Two leaves close the side of a welding cell's cabinet, in front of its electrical controls. Design one leaf, to serve at either end if possible. Ten are needed a year.

Measured from the centre of the opening, on the outer plane:
- The opening is 998.4 mm wide and 623.5 mm high. The leaves meet in the middle with a 4 mm gap.
- A sealing frame lies 23.5 mm behind the plane, 30 mm wide at top, bottom and ends, and 60 mm wide in the middle. Foam 4 mm thick on it is to be squeezed by about a quarter.
- Each leaf's hinge axis is 496.2 mm from the centre and 5 mm outside the plane, with hinges at heights of ±215 mm. Their tabs are 6 mm thick.
- Key locks have a 16 mm barrel with flats 13.5 mm apart, and a tongue that reaches 48 mm.
- The free edge must seal up to both corners.

One shape can serve both ends if it is symmetrical about mid-height, because the second leaf is then the first turned upside down. That settles the locks: two of them, at equal heights above and below the middle.

They sit 54 mm from the free edge and 495 mm apart, with their tongues thrown up and down. Each tip reaches 295.5 mm from mid-height. The frame starts at 281.7 mm, so it is gripped by about 14 mm, close to the free corners that have to seal. The cut-outs have flats 13.8 mm apart to stop the barrels from turning.

The leaf is 1.52 mm 304 sheet, laser-cut and folded on all four edges, 491.2 x 611.5 mm. That leaves 6 mm at the hinge for its tabs, and 6 mm above and below. The 20.6 mm folds stiffen the sheet, take the hinge welds and press the foam down to 2.9 mm.

The free edge must seal up to both corners. Folds no longer than their bends end 3.5 mm short of each one, which leaves a 2.8 mm slot between them that leads past the foam. So the upright part of each fold is cut 2 mm longer than its bend at both ends, where neighbours meet edge to edge, and all four corners are TIG-welded shut with filler and dressed flush. The program draws the corners as welded.

CAD program (build123d, mm):

```python
"""Side door. The origin is the middle of the leaf's outer face, 247.6 mm from the opening's centre; +x points to the free edge and +z into the cabinet."""

from build123d import *

Z = Vector(0, 0, 1)
SIDES = (-1, 1)
SKIN = 1.52
STOUT = 2.28
PLATE_5 = 4.76
BEND_RADIUS = {SKIN: 2, STOUT: 3, PLATE_5: 6}
DEPTH = 1100
BASE_BOTTOM, BASE_TOP = 100, 806
TUBE = 50.8
RAIL_HEIGHT = 41.275
INNER_DEPTH = DEPTH - 2 * TUBE
OPENING_HEIGHT = BASE_TOP - BASE_BOTTOM - 2 * RAIL_HEIGHT
DOOR_GAP, DOOR_DEPTH, MEETING_GAP = 6, 20.6, 4
DOOR_HEIGHT = OPENING_HEIGHT - 2 * DOOR_GAP
SIDE_DOOR_WIDTH = (INNER_DEPTH - MEETING_GAP) / 2 - DOOR_GAP
LOCK_INSET = 54
LOCK_SPACING = 495
LOCK_BARREL = 16
LOCK_FLATS = 13.5


def grid(along, across, x=0, y=0):
    return [(x + i * along / 2, y + j * across / 2) for i in (SIDES if along else (0,)) for j in (SIDES if across else (0,))]


SIDE_LOCKS = [Location((SIDE_DOOR_WIDTH / 2 - LOCK_INSET, s * LOCK_SPACING / 2, 0), (0, 0, s * 90)) for s in SIDES]


def about(size, middle=0):
    return middle - size / 2, middle + size / 2


def setback(thickness):
    return thickness + BEND_RADIUS[thickness]


def flange(a, b, height, thickness):
    """Folds a flange up from the flat's edge a to b, mitred to its neighbours; the flat lies to the left of that edge."""
    along, outer = Vector(b) - Vector(a), setback(thickness)
    way = along.normalized()
    out = way.cross(Z)
    with BuildSketch(Plane(Vector(a) - way * height, x_dir=out, z_dir=out.cross(Z))) as section:
        with Locations((0, outer)):
            Circle(outer)
            Circle(outer - thickness, mode=Mode.SUBTRACT)
            Rectangle(outer, outer, align=(Align.MIN, Align.MAX), mode=Mode.INTERSECT)
        with Locations((outer, outer)):
            Rectangle(thickness, height - outer, align=(Align.MAX, Align.MIN))
    with BuildPart() as fold:
        extrude(section.sketch, amount=along.length + 2 * height, dir=way)
        split(bisect_by=Plane(a, z_dir=out + way))
        split(bisect_by=Plane(b, z_dir=out - way))
    add(fold.part)


def flat(corners, thickness, radius=0):
    """A plate on z = 0 with this outline."""
    with BuildSketch() as sketch:
        Polygon(*corners, align=None)
        if radius:
            fillet(sketch.vertices(), radius)
    extrude(sketch.sketch, amount=thickness, dir=Z)


def rectangle(xs, ys):
    return [(xs[0], ys[0]), (xs[1], ys[0]), (xs[1], ys[1]), (xs[0], ys[1])]


def pan(width, height, depth, thickness):
    """A sheet with all four edges folded up, and its corners welded shut and dressed flush."""
    # The uprights are cut 2 mm longer than the bends at both ends, to meet edge to edge; the rest of each corner is weld
    corners = rectangle(about(width - 2 * setback(thickness)), about(height - 2 * setback(thickness)))
    flat(corners, thickness)
    for a, b in zip(corners, corners[1:] + corners[:1]):
        flange(a, b, depth, thickness)


def lock_cutouts(places):
    with BuildSketch() as cutouts:
        for at in places:
            with Locations(at):
                Circle(LOCK_BARREL / 2 + 0.15)
                with Locations(*grid(0, LOCK_FLATS + 0.3 + LOCK_BARREL)):
                    Rectangle(LOCK_BARREL, LOCK_BARREL, mode=Mode.SUBTRACT)
    extrude(cutouts.sketch, amount=SKIN, mode=Mode.SUBTRACT)


with BuildPart() as part:
    pan(SIDE_DOOR_WIDTH, DOOR_HEIGHT, DOOR_DEPTH, SKIN)
    lock_cutouts(SIDE_LOCKS)

result = part.part
```
